Each side of a push handle ends in a rubber hand grip, and this part is the core that carries it. The grip is a bought sleeve 115 mm long for a 25 mm core, closed at its outer end by 3 mm of rubber; the core stands square on a flat steel face, which is the datum, and the grip's closed end must lie 124 mm from it, so that knuckles stay clear of the handle. One hand may tug with 300 N, 66 mm from the datum. Two go on each machine, 500 a year, and all are used indoors.

The rubber sleeve sets the outside at 25 mm, and the 3 mm of rubber at its end sets the length: 124 - 3 = 121 mm. That leaves 9 mm of bare tube at the root, where the weld needs room and would scorch rubber.

A wall of 2 mm is enough. The tug gives 300 x 66 = 19,800 N·mm at the root; over the tube's 770 mm³ that is 26 MPa. Solid bar would only add weight.

Standard S235 tube welds well and is sawn square to length, with no further machining. It is zinc-plated, since damp from the hands can creep in under the rubber. Welding would burn the zinc off at the root and give off harmful fume, so the last 25 mm at the root are kept free of zinc, inside and out, as is the steel face around the weld. Once welded, the bare steel outside gets zinc-rich paint, since the root stays in sight and in reach of damp hands; the paint dries before the grip goes on.

CAD program (CadQuery, mm):

```python
"""Grip tube."""

import cadquery as cq

LEG = 50
LEG_Y = 90
HANDLE_W = 2 * LEG_Y + LEG
GRIP_TUBE = 25
GRIP_WALL = 2
GRIP_SPAN = 490
GRIP_BAR = (40, 6)
GRIP_TUBE_L = (GRIP_SPAN - HANDLE_W) / 2 - GRIP_BAR[1] - 3

bore = GRIP_TUBE - 2 * GRIP_WALL
outside = GRIP_TUBE
length = GRIP_TUBE_L

result = cq.Workplane("XY").circle(outside / 2).circle(bore / 2).extrude(length)
```
